An air cylinder of 50 mm bore hangs from its front cover. Heights run forward from the face that meets the tube, which has an M52 × 1 thread. The fixture's tongue, 16.5 mm wide with a 15 mm end radius, swings on a 12 mm pin lying 40 mm off the bore's axis at height 20.5 mm; the pin set allows 40 mm over the outer faces. That pin carries 2.1 kN. The rod runs in a 20 × 28 × 25 bush, with a 20 × 26 × 4.5 seal behind it and a 20 × 30 × 4 scraper in front. The piston stops 13 mm inside the tube, where a 22 × 34 × 5 cushion seal and a 32 mm check valve sit. Provide Rc 1/4 ports opposite the tongue's pin and at both sides, two 8 mm needles between these ports, an M4 switch-rail screw at height 4 mm, 10.5 mm beside a side port, and four M5 holes on a 30 mm square at the front end. Air reaches 1.0 MPa, 1.6 MPa on test.

Ears, nose and plate are one A356 casting, so the 2.1 kN pin load crosses no bolted joint. It is poured in a gravity die because the solid needle bosses need risers. The ears have a 15 mm radius and are milled to 40 mm outside and 16.6 mm inside. Each takes about 982 N along the bore. At its thinnest section, 16 mm from the pin and about 10.5 × 30 mm, that bends it with 10 MPa. Between them the body is hollowed to a 16.5 mm radius, which clears the tongue by 1.5 mm. Their 14 mm holes take lined bushes.

The nose is 52 mm high, to hold seal, bush and scraper in line. The seal's counterbore is open to the front and the bush closes it, so no inside groove has to be cut. Four lobes give the M5 holes 10 mm of thread. Ribs join the port bosses to the nose and ears. Staked rims keep the needles and the cushion seal in.

CAD program (build123d, mm):

```python
"""Rod cover."""

import functools
import math
from build123d import *

NOSE_H = 52
SLOT_W, CHEEKS_W = 16.6, 40  # the clevis takes a tongue of 16.5 -0.1/-0.4
PIN_HOLE_CHAMFER = 0.5
DRAFT, STOCK = 2, 1  # degrees, and machining stock; gravity die, since the needle bosses can't be cored
FLAT_R = 30  # half the octagon across its flats
FLAT_STOCK = 1.2
ROD_PLATE = 12
PORT_AZIMUTHS = (0, 90, -90)
PORT_BOSS_R = 10
PORT_D = 13.157
PORT_CORE = 11.45
PORT_THREAD_L = 12.1
PORT_DEPTH = 14.2
PORT_MOUTH, M4_MOUTH = 14, 4.6  # countersinks
RAIL_OFFSET, RAIL_HOLE_Z = 10.5, 4  # an M4 hole beside each port takes the switch rod
RAIL_THREAD_L, RAIL_HOLE_DEPTH = 7, 8.5
M4 = 4
M4_CORE = 3.3
NEEDLE_AZIMUTH, PAD_R, PAD_FACE = 45, 6.5, 32  # speed needle right of the port, cushion needle left of it
ROD_CUSHION_Z, ROD_SPEED_Z = 6, 9.5
NEEDLE_D = 8
NEEDLE_CORE = 7.25
NEEDLE_THREAD_L, NEEDLE_CORE_L = 8, 9.2
NEEDLE_BORE, NEEDLE_BORE_DRILL, NEEDLE_BORE_L, SEAT_D = 6.5, 6.3, 16.8, 3.3
FEED, BYPASS, BLEED_D, BLEED_R, BLEED_SLANT = (3.5, 14.2, 12), (3.5, 14.6, 18), 2.1, 17.6, -10
SPIGOT_L = 13
SPIGOT_D = 52
SPIGOT_THREAD_L, RELIEF_W, RELIEF_D, PILOT_D = 6.5, 2, 50.4, 49.9
GASKET_Z = -11
GASKET_GROOVE_D = 47.6
GROOVE_W = 2
FACE_RELIEF_D, FACE_RELIEF = 45, 0.5  # lets air behind the piston on its stop
CUSHION_SEAL_D, CUSHION_SEAL_H, POCKET_D, POCKET_FLOOR, CHAMBER_D = 34, 5, 32, 0.8, 22
STAKE_T, NEEDLE_STAKE, SEAL_STAKE = 0.8, (6.8, 8.4, 0.8), (32.8, 35, 1.3)
INNER_FACE = -SPIGOT_L + FACE_RELIEF
CUSHION_SEAL_Z = INNER_FACE + STAKE_T
CORE_DRAFT, BLEND, CAST_EDGE_R = 2, 1.5, 1
NOSE_R, NOSE_DRAFT, LOBE_R, LOBE_PITCH, LOBE_BLEND = 18.2, 0.8, 5.4, 30, 4
LOBE_HOLE_D, LOBE_HOLE_CORE, LOBE_THREAD_L, LOBE_HOLE_DEPTH = 5, 4.2, 10, 13  # M5 for a limit switch bracket
LOBE_HOLE_MOUTH = 6.2
PIVOT_Y, PIVOT_Z, EAR_R = 40, 20.5, 15  # the clevis lies opposite the port at azimuth 0
EAR_ROOT_X, EAR_OUT_X, EAR_PAD_Y = 9.5, 21.6, 24
EAR_BUSH_D = 14
TONGUE_ROOM_R = 16.5
ROD_PARTING = PIVOT_Z - EAR_R
RIB_W, RIB_TOP_W, RIB_TOP = 4.4, 3.2, 36.5
CHAMBER_TOP, ROD_CLEAR_D = 15.5, 20.6
ROD_SEAL_D = 26
ROD_SEAL_Z = 17.5
ROD_SEAL_W = 5
BUSH_D = 28
SCRAPER_D = 30
SCRAPER_H = 4
BUSH_Z, CORES_MEET = ROD_SEAL_Z + ROD_SEAL_W, ROD_SEAL_Z + STOCK
UP = (Align.CENTER, Align.CENTER, Align.MIN)
DOWN = (Align.CENTER, Align.CENTER, Align.MAX)


def sin(degrees):
    return math.sin(math.radians(degrees))


def cos(degrees):
    return math.cos(math.radians(degrees))


def tan(degrees):
    return math.tan(math.radians(degrees))


def radial(azimuth, r, z):
    """A plane that faces outward at radius r and height z; its y runs along the bore."""
    return Plane(origin=(r * sin(azimuth), -r * cos(azimuth), z), x_dir=(cos(azimuth), sin(azimuth), 0), z_dir=(sin(azimuth), -cos(azimuth), 0))


def outline(points, plane=Plane.XY):
    """A closed sketch through (x, y) or (x, y, corner radius)."""
    with BuildSketch(plane) as sketch:
        with BuildLine():
            Polyline(*[p[:2] for p in points], close=True)
        make_face()
        for x, y, radius in (p for p in points if len(p) > 2):
            fillet(vertices().sort_by_distance((x, y, 0))[0], radius)
    return sketch.sketch


def section(points, plane=Plane.XY):
    """Half a section through (diameter, z), to be revolved about the plane's normal."""
    return outline([(p[0] / 2, *p[1:]) for p in points], Plane(origin=plane.origin, x_dir=plane.x_dir, z_dir=-plane.y_dir))


def bored(steps, plane):
    """A stepped hole through (diameter, depth) that enters at the plane's origin."""
    with BuildPart() as hole:
        revolve(section([(0, 1), (steps[0][0], 1), *[(d, -depth) for d, depth in steps]], plane), Axis(plane.origin, plane.z_dir))
    return hole.part


def skim(plane, width, height):
    """The stock that is milled off in front of a plane."""
    with BuildPart() as stock:
        with Locations(plane):
            Box(width, height, 2, align=UP)
    return stock.part


def point(d, to_d=0):
    """Length of a 118 degree drill point."""
    return (d - to_d) / 2 / tan(59)


def blind_thread(d, core, thread_l, depth, mouth=0):
    """Steps of a tapped hole; mouth is its countersink's diameter."""
    entry = [(mouth, 0), (d, (mouth - d) / 2)] if mouth else [(d, 0)]
    return [*entry, (d, thread_l), (core, thread_l), (core, depth), (0, depth + point(core))]


PORT_HOLE = blind_thread(PORT_D, PORT_CORE, PORT_THREAD_L, PORT_DEPTH, PORT_MOUTH)
RAIL_HOLE = blind_thread(M4, M4_CORE, RAIL_THREAD_L, RAIL_HOLE_DEPTH, M4_MOUTH)
SEAT_EDGE = NEEDLE_BORE_L + point(NEEDLE_BORE_DRILL, SEAT_D)
SEAT_DEPTH = PAD_FACE - CHAMBER_D / 2 + 0.2
NEEDLE_HOLE = [*blind_thread(NEEDLE_D, NEEDLE_CORE, NEEDLE_THREAD_L, NEEDLE_CORE_L)[:-1], (NEEDLE_BORE, NEEDLE_CORE_L + point(NEEDLE_CORE, NEEDLE_BORE)),
               (NEEDLE_BORE, NEEDLE_BORE_L - 0.5), (NEEDLE_BORE_DRILL, NEEDLE_BORE_L - 0.5), (NEEDLE_BORE_DRILL, NEEDLE_BORE_L),
               (SEAT_D, SEAT_EDGE), (SEAT_D, SEAT_DEPTH), (0, SEAT_DEPTH + point(SEAT_D))]
SPIGOT = [(PILOT_D - 0.6, -SPIGOT_L), (PILOT_D, -SPIGOT_L + 0.5), (PILOT_D, -SPIGOT_THREAD_L), (SPIGOT_D - 1.4, -SPIGOT_THREAD_L),
          (SPIGOT_D, -SPIGOT_THREAD_L + 0.7), (SPIGOT_D, 0)]
SEAL_MOUTH = [(CUSHION_SEAL_D + 0.8, INNER_FACE), (CUSHION_SEAL_D, INNER_FACE + 0.7)]
CUSHION_BORE = [(FACE_RELIEF_D, -SPIGOT_L), (FACE_RELIEF_D, INNER_FACE), *SEAL_MOUTH, (CUSHION_SEAL_D, CUSHION_SEAL_Z + CUSHION_SEAL_H),
                (POCKET_D + 0.4, CUSHION_SEAL_Z + CUSHION_SEAL_H), (POCKET_D, CUSHION_SEAL_Z + CUSHION_SEAL_H + 0.4), (POCKET_D, POCKET_FLOOR), (CHAMBER_D, POCKET_FLOOR)]
ROD_BORE = [*CUSHION_BORE, (CHAMBER_D, CHAMBER_TOP), (ROD_CLEAR_D, CHAMBER_TOP)]
NOSE_BORE = [(ROD_CLEAR_D, ROD_SEAL_Z), (ROD_SEAL_D, ROD_SEAL_Z), (ROD_SEAL_D, BUSH_Z - 0.8), (ROD_SEAL_D + 0.6, BUSH_Z), (BUSH_D, BUSH_Z),
             (BUSH_D, NOSE_H - SCRAPER_H - 0.5), (BUSH_D + 0.6, NOSE_H - SCRAPER_H), (SCRAPER_D, NOSE_H - SCRAPER_H), (SCRAPER_D, NOSE_H - 0.5), (SCRAPER_D + 0.6, NOSE_H)]
SPIGOT_GROOVES = [(GASKET_GROOVE_D, PILOT_D, GASKET_Z - GROOVE_W / 2, GASKET_Z + GROOVE_W / 2), (RELIEF_D, SPIGOT_D, -RELIEF_W, 0)]
ROD_COVER = {"hand": 1, "port_z": ROD_PLATE, "speed_z": ROD_SPEED_Z, "cushion_z": ROD_CUSHION_Z}


def groove(bottom_d, from_d, z0, z1):
    return section([(bottom_d, z0), (from_d, z0), (from_d, z1), (bottom_d, z1)])


def needle_faces(cover):
    """The pads of the speed needle and the cushion needle."""
    return [radial(cover["hand"] * NEEDLE_AZIMUTH, PAD_FACE, cover["speed_z"]), radial(-cover["hand"] * NEEDLE_AZIMUTH, PAD_FACE, cover["cushion_z"])]


def rail_face(cover, azimuth):
    """Where the switch rod's screw enters the flat at that azimuth."""
    across = RAIL_OFFSET * (cover["hand"] if azimuth == 0 else -sin(azimuth))
    flat = radial(azimuth, FLAT_R, RAIL_HOLE_Z)
    return flat.shift_origin(flat.from_local_coords((across, 0)))


def drilling(azimuth, d, r, slant, start_z, end_z):
    """(entry, diameter, depth) of a slanted hole that enters at radius r."""
    start, end = radial(azimuth, r, start_z).origin, radial(azimuth, r + (end_z - start_z) * tan(slant), end_z).origin
    return Plane(start, z_dir=start - end), d, (end - start).length


def air_drillings(cover):
    """The bleed, the bypass, and a feed to each port."""
    azimuth = cover["hand"] * NEEDLE_AZIMUTH
    bleed_r = BLEED_R - (cover["cushion_z"] - NEEDLE_BORE / 2 - INNER_FACE) * tan(BLEED_SLANT)
    return [drilling(-azimuth, BLEED_D, bleed_r, BLEED_SLANT, INNER_FACE, cover["cushion_z"] - 2),
            drilling(azimuth, *BYPASS, POCKET_FLOOR, cover["speed_z"] - 1.5),
            *[drilling(port, *FEED, POCKET_FLOOR, cover["port_z"] - 2) for port in PORT_AZIMUTHS]]


def drafted_octagon(flats, diagonals, parting, low, high):
    """An octagonal prism that is widest at the parting; flats is the distance of the three faces with ports."""
    with BuildPart() as prism:
        with BuildSketch(Plane.XY.offset(parting)) as plan:
            with Locations((0, (diagonals - flats) / 2)):
                Rectangle(2 * flats, flats + diagonals)
            Rectangle(2 * diagonals, 2 * diagonals, rotation=45, mode=Mode.INTERSECT)
        extrude(plan.sketch, amount=low - parting, taper=DRAFT)
        if high > parting:
            extrude(plan.sketch, amount=high - parting, taper=DRAFT)
    return prism.part


def blended_boss(r, plate):
    """The section of a boss, blended into a plate whose top lies that far above its axis."""
    with BuildSketch() as boss:
        Circle(r)
        with Locations((0, plate)):
            Rectangle(2 * (r + BLEND) + 1, 1, align=(Align.CENTER, Align.MAX))
        fillet([v for v in vertices() if abs(v.Y - plate) < 0.01 and abs(v.X) < r + 0.1], BLEND)
    return boss.sketch


def cover_blank(cover, parting):
    """The casting's plate, port bosses, needle pads and spigot."""
    port_z = cover["port_z"]
    with BuildPart() as bosses:
        for azimuth in PORT_AZIMUTHS:
            extrude(radial(azimuth, 0, port_z) * blended_boss(PORT_BOSS_R, 0), amount=FLAT_R + 2)
        for face in needle_faces(cover):
            if face.origin.Z + PAD_R > port_z + BLEND:
                extrude(face * blended_boss(PAD_R, port_z - face.origin.Z), amount=-PAD_FACE + CHAMBER_D / 2)
        add(drafted_octagon(FLAT_R + FLAT_STOCK, FLAT_R, parting, -STOCK, port_z + PORT_BOSS_R + 1), mode=Mode.INTERSECT)
    with BuildPart() as pads:
        for face in needle_faces(cover):
            drop = face.origin.Z - parting
            with BuildSketch(face.offset(2)):
                Circle(PAD_R)
                if drop:  # drawn down to the parting
                    flare = PAD_R + drop * tan(DRAFT)
                    Polygon((-flare, -drop), (flare, -drop), (PAD_R, 0), (-PAD_R, 0), align=None)
                    with Locations((0, -drop)):
                        Circle(flare)
            extrude(amount=-PAD_FACE + CHAMBER_D / 2)
        add(drafted_octagon(FLAT_R + 10, PAD_FACE + FLAT_STOCK, parting, -STOCK, port_z + PORT_BOSS_R), mode=Mode.INTERSECT)
    with BuildPart() as blank:
        add(drafted_octagon(FLAT_R + FLAT_STOCK, FLAT_R, parting, -STOCK, port_z))
        add(bosses.part)
        add(pads.part)
        root_d = SPIGOT_D + 2 * STOCK + 0.4
        revolve(section([(0, -SPIGOT_L - STOCK), (PILOT_D + 2 * STOCK, -SPIGOT_L - STOCK), (PILOT_D + 2 * STOCK + 0.3, -SPIGOT_THREAD_L - 1.5),
                         (root_d - 0.4, -SPIGOT_THREAD_L - STOCK), (root_d, -STOCK, BLEND), (root_d + 2 * BLEND + 0.4, -STOCK), (root_d + 2 * BLEND + 0.4, 0), (0, 0)]), Axis.Z)
    return blank.part


def core_steps(steps):
    """A stepped core with draft and rounded shoulders through (diameter at its root, z from, z to), as a section."""
    return [p for d, z0, z1 in steps for p in ((d, z0), (d - 2 * abs(z1 - z0) * tan(CORE_DRAFT), z1, STOCK))]


def spigot_core(end_z):
    """The core that forms cushion pocket and chamber."""
    return core_steps([(POCKET_D - 2 * STOCK, -SPIGOT_L - STOCK, POCKET_FLOOR - STOCK), (CHAMBER_D - 2 * STOCK, POCKET_FLOOR - STOCK, end_z)])


def clevis_ear():
    """The right ear as cast, with its root along the nose."""
    top, inner = PIVOT_Z + EAR_R, SLOT_W / 2 - STOCK - 2 * EAR_R * tan(1)
    with BuildPart() as ear:
        plan = [(EAR_ROOT_X, -RIB_W / 2), (EAR_OUT_X, -RIB_W / 2), (EAR_OUT_X, PIVOT_Y + EAR_R + 2), (inner, PIVOT_Y + EAR_R + 2),
                (inner, FLAT_R + 2), (EAR_ROOT_X, FLAT_R + 0.5)]
        extrude(outline(plan, Plane.XY.offset(ROD_PARTING)), amount=top - ROD_PARTING, dir=(0, 0, 1), taper=1)
        fillet(edges().group_by(Axis.Z)[-1].sort_by(Axis.X)[-1], CAST_EDGE_R)
        with BuildSketch(Plane.YZ):
            with Locations((PIVOT_Y, PIVOT_Z)):
                Circle(EAR_R)
                Rectangle(PIVOT_Y + RIB_W, 2 * EAR_R, align=(Align.MAX, Align.CENTER))
        extrude(amount=EAR_OUT_X + 1, mode=Mode.INTERSECT)
    return ear.part


def tongue_room():
    with BuildPart() as room:
        with Locations((0, PIVOT_Y, PIVOT_Z)):
            Cylinder(TONGUE_ROOM_R, 2 * EAR_ROOT_X + 4, rotation=(0, 90, 0))
    return room.part


def lobed_nose():
    """The nose with its four lobes, blended into the plate."""
    with BuildPart() as nose:
        for z in (ROD_PLATE - 1, NOSE_H + STOCK):
            less = (z - ROD_PLATE) * tan(NOSE_DRAFT)
            with BuildSketch(Plane.XY.offset(z)):
                Circle(NOSE_R - less)
                for turn in (45, -45):
                    SlotCenterToCenter(LOBE_PITCH * math.sqrt(2), 2 * (LOBE_R - less), rotation=turn)
                fillet([v for v in vertices() if math.hypot(v.X, v.Y) < NOSE_R + 1], LOBE_BLEND + less)
        loft(ruled=True)
        with Locations((0, 0, ROD_PLATE)):
            Cylinder(FLAT_R - 1, 2, align=DOWN)
        fillet(faces().filter_by(Plane.XY).sort_by(Axis.Z)[1].inner_wires()[0].edges(), BLEND)
        add(tongue_room(), mode=Mode.SUBTRACT)
    return nose.part


@functools.cache
def rod_cover_casting():
    with BuildPart() as casting:
        add(cover_blank(ROD_COVER, ROD_PARTING))
        add(tongue_room(), mode=Mode.SUBTRACT)
        ear = clevis_ear()
        add([ear, ear.mirror(Plane.YZ)])
        # the ears' roots are blended into the side bosses and the plate
        roots = edges().filter_by_position(Axis.Z, ROD_PLATE - 0.1, ROD_PLATE + PORT_BOSS_R).filter_by_position(Axis.Y, 0, EAR_PAD_Y)
        fillet([e for e in roots if abs(abs(e.center().X) - EAR_OUT_X) < 0.4], BLEND)
        add(lobed_nose())
        # a rib over each port
        for azimuth in PORT_AZIMUTHS:
            reach, top = (NOSE_R, RIB_TOP) if azimuth == 0 else (EAR_OUT_X - 0.2, PIVOT_Z + EAR_R - 1)
            for z, r, w in ((ROD_PLATE + PORT_BOSS_R - 1, FLAT_R - 1, RIB_W - 0.4), (top, reach, RIB_TOP_W - 0.4)):
                with BuildSketch(Plane.XY.offset(z).rotated((0, 0, azimuth))):
                    RectangleRounded(w, r, CAST_EDGE_R, align=(Align.CENTER, Align.MAX))
            loft(ruled=True)
        inner, outer = spigot_core(CORES_MEET), core_steps([(BUSH_D - 2 * STOCK, NOSE_H + STOCK, CORES_MEET)])
        revolve(section([(0, -SPIGOT_L - STOCK), *inner[:-1], inner[-1][:2], *outer[::-1], (0, NOSE_H + STOCK)]), Axis.Z, mode=Mode.SUBTRACT)
    return casting.part


def cover_cuts(cover):
    """The cuts for spigot, three flats, ports, switch-rail screws, needle seats and air drillings."""
    with BuildPart() as spigot:
        revolve(section([(0, -SPIGOT_L - 1), (0, -SPIGOT_L), *SPIGOT, (4 * FLAT_R, 0), (4 * FLAT_R, -SPIGOT_L - 1)]), Axis.Z)
        for sizes in SPIGOT_GROOVES:
            revolve(groove(*sizes), Axis.Z)
    cuts = [spigot.part]
    for azimuth in PORT_AZIMUTHS:
        flat = radial(azimuth, FLAT_R, cover["port_z"])
        cuts += [skim(flat, FLAT_R, 3 * PORT_BOSS_R), bored(PORT_HOLE, flat), bored(RAIL_HOLE, rail_face(cover, azimuth))]
    for face in needle_faces(cover):
        cuts += [skim(face, 3 * PAD_R, 4 * PAD_R), bored(NEEDLE_HOLE, face)]
    return cuts + [bored([(d, 0), (d, depth), (0, depth + point(d))], entry) for entry, d, depth in air_drillings(cover)]


def stake(face, rim, dent_d, dent_w):
    """A rim that a ring punch has pushed in from a face, and the punch's dent, which has the same volume."""
    axis = Axis(face.origin, face.z_dir)
    with BuildPart() as lip:
        revolve(section([(d, -depth) for d, depth in rim], face), axis)
    dent_depth = 2 * lip.part.volume / (math.pi * (dent_d + dent_w) * dent_w)
    with BuildPart() as dent:
        revolve(section([(dent_d, 0), (dent_d + dent_w, -dent_depth), (dent_d + 2 * dent_w, 0)], face), axis)
    return lip.part, dent.part


def stakes(cover):
    """The rims over both needles and over the cushion seal, each with its dent."""
    needle_rim = [(NEEDLE_STAKE[0], 0), (NEEDLE_D, 0), (NEEDLE_D, STAKE_T), (NEEDLE_STAKE[0], STAKE_T)]
    seal_rim = [(SEAL_STAKE[0], 0), *[(d, z - INNER_FACE) for d, z in SEAL_MOUTH], (CUSHION_SEAL_D, STAKE_T), (SEAL_STAKE[0], STAKE_T)]
    return [*[stake(face, needle_rim, *NEEDLE_STAKE[1:]) for face in needle_faces(cover)],
            stake(Plane((0, 0, INNER_FACE), z_dir=(0, 0, -1)), seal_rim, *SEAL_STAKE[1:])]


LOBE_PLACES = [(x * LOBE_PITCH / 2, y * LOBE_PITCH / 2) for x, y in ((1, 1), (-1, 1), (-1, -1), (1, -1))]


@functools.cache
def machined_rod_cover():
    with BuildPart() as cover:
        add(rod_cover_casting())
        revolve(section([(0, -SPIGOT_L), *ROD_BORE, *NOSE_BORE, (2 * FLAT_R, NOSE_H), (2 * FLAT_R, NOSE_H + 1), (0, NOSE_H + 1)]), Axis.Z, mode=Mode.SUBTRACT)
        for cut in cover_cuts(ROD_COVER):
            add(cut, mode=Mode.SUBTRACT)
        for x, y in LOBE_PLACES:
            add(bored(blind_thread(LOBE_HOLE_D, LOBE_HOLE_CORE, LOBE_THREAD_L, LOBE_HOLE_DEPTH, LOBE_HOLE_MOUTH), Plane((x, y, NOSE_H))), mode=Mode.SUBTRACT)
        # clevis: slot, washer faces and bush seats
        with Locations((0, FLAT_R + 0.2, PIVOT_Z)):
            Box(SLOT_W, 2 * EAR_R, 3 * EAR_R, align=(Align.CENTER, Align.MIN, Align.CENTER), mode=Mode.SUBTRACT)
        for side in (1, -1):
            with Locations((side * (CHEEKS_W / 2 + 1), EAR_PAD_Y, PIVOT_Z)):
                Box(2, 3 * EAR_R, 3 * EAR_R, align=(Align.CENTER, Align.MIN, Align.CENTER), mode=Mode.SUBTRACT)
            seat = [(EAR_BUSH_D + 2 * PIN_HOLE_CHAMFER, 0), (EAR_BUSH_D, PIN_HOLE_CHAMFER), (EAR_BUSH_D, CHEEKS_W / 2), (0, CHEEKS_W / 2)]
            add(bored(seat, Plane((side * CHEEKS_W / 2, PIVOT_Y, PIVOT_Z), z_dir=(side, 0, 0))), mode=Mode.SUBTRACT)
    return cover.part


with BuildPart() as cover:
    add(machined_rod_cover())
    for rim, dent in stakes(ROD_COVER):
        add(dent, mode=Mode.SUBTRACT)
        add(rim)

result = cover.part
```
